A small gear pinion is to be built up with its bearings on the bench and slid into an actuator as one unit. Design the carrier.

Datum: the carrier's seating face and the pinion's axis. Behind the face the housing has a 20 mm bore, 16 mm deep. Two M3 threads lie 16.5 mm above and below the axis. Two 6 × 15 × 5 mm ball bearings carry the pinion. Their near faces are 1.3 and 10.8 mm behind the datum, and their outer rings must be held apart while a nut draws the inner rings together onto a spacer 8 mm across. The spacer is ground 0.01 mm shorter than the gap gauged between the inner rings, for a preload of about 50 N. The nut, 11.5 mm over its corners, reaches 1.7 mm in front of the datum. A pulley with its belt, 26.2 mm across, starts 3.7 mm in front. The pocket is 42 mm high about the axis, and a motor bracket comes as close as 13.3 mm on one side.

Thrust is about 135 N either way. Quantity: 1,500 a year.

Bearing alignment matters most, so the carrier is turned in 11SMnPb30 and its outside and both bearing seats are ground in one holding. Steel also keeps a true seat with only 2.5 mm of wall around the bearings. Each seat ends at the shoulder in a groove 1 mm wide and 0.2 mm deep, as relief for the grinding wheel: what the wheel leaves in a square corner can hold a bearing off the shoulder and tilt it. At the grooves 2.3 mm of wall is left.

Between the seats stands a shoulder 4.5 mm long with a 12.6 mm bore. It holds the outer rings apart, so tightening the nut until the inner rings close on the spacer preloads the pair, and thrust is carried in both directions.

In front, the bore opens through a short funnel to 17 mm. The outer bearing enters easily, and the nut sits inside the flange instead of taking length in front of it.

The flange is 3 mm thick, which leaves 0.7 mm to the pulley. It is 40 mm high to reach the two screws, which pass outside the belt, but is cut to 23 mm wide to stay clear of the motor bracket. The body is 19.99 mm across, a close fit that centres the pinion.

CAD program (build123d, mm):

```python
"""Pinion sleeve."""

from build123d import *

LEAD_IN = 0.5
CLOSE = 0.01  # play of the ground pilots that centre the gears
CLEAR = {2.5: 2.9, 3: 3.4}
SMALL_D = 15
SMALL_W = 5
SLEEVE_D, SLEEVE_L, SLEEVE_FLANGE_D, SLEEVE_FLATS, SLEEVE_T = 20, 15.8, 40, 23, 3
SLEEVE_ABUT_D = 12.6
SLEEVE_ABUT_L = 4.5
SLEEVE_MOUTH_D = 17
SLEEVE_FUNNEL = 1
SLEEVE_RELIEF_W, SLEEVE_RELIEF = 1, 0.2  # grooves for the grinding wheel, at the shoulder end of both seats
SLEEVE_PITCH = 33  # its screws pass outside the large pulley
UNIT_M = 3
DOWN = (Align.CENTER, Align.CENTER, Align.MAX)


def half_section(*corners):
    """The section of a turned piece, from (diameter, z) corners."""
    with BuildSketch(Plane.XZ) as section:
        with BuildLine():
            Polyline([(d / 2, z) for d, z in corners], close=True)
        make_face()
    return section.sketch


def rims(part, *places):
    """The round edges about z at these (diameter, z)."""
    return [e for e in part.edges().filter_by(GeomType.CIRCLE) for d, z in places
            if abs(e.radius - d / 2) < 1e-4 and (e.arc_center - Vector(0, 0, z)).length < 1e-4]


def sleeve_flange():
    with BuildSketch() as flange:
        Circle(SLEEVE_FLANGE_D / 2)
        Rectangle(SLEEVE_FLATS, SLEEVE_FLANGE_D, mode=Mode.INTERSECT)
        with GridLocations(0, SLEEVE_PITCH, 1, 2):
            Circle(CLEAR[UNIT_M] / 2, mode=Mode.SUBTRACT)
    return flange.sketch


flange, outside = sleeve_flange(), SLEEVE_D - CLOSE
first, second = SMALL_W - SLEEVE_L, SMALL_W + SLEEVE_ABUT_L - SLEEVE_L
mouth = second + SMALL_W
relief = SMALL_D + 2 * SLEEVE_RELIEF
with BuildPart() as sleeve:
    extrude(flange, SLEEVE_T, dir=(0, 0, 1))
    Cylinder(outside / 2, SLEEVE_L, align=DOWN)
    revolve(half_section((0, -SLEEVE_L), (SMALL_D, -SLEEVE_L), (SMALL_D, first - SLEEVE_RELIEF_W), (relief, first - SLEEVE_RELIEF_W),
                         (relief, first), (SLEEVE_ABUT_D, first), (SLEEVE_ABUT_D, second), (relief, second),
                         (relief, second + SLEEVE_RELIEF_W), (SMALL_D, second + SLEEVE_RELIEF_W), (SMALL_D, mouth),
                         (SLEEVE_MOUTH_D, mouth + SLEEVE_FUNNEL), (SLEEVE_MOUTH_D, SLEEVE_T),
                         (0, SLEEVE_T)), Axis.Z, mode=Mode.SUBTRACT)
    chamfer(rims(sleeve, (outside, -SLEEVE_L), (SMALL_D, -SLEEVE_L)), LEAD_IN)

result = sleeve.part
```
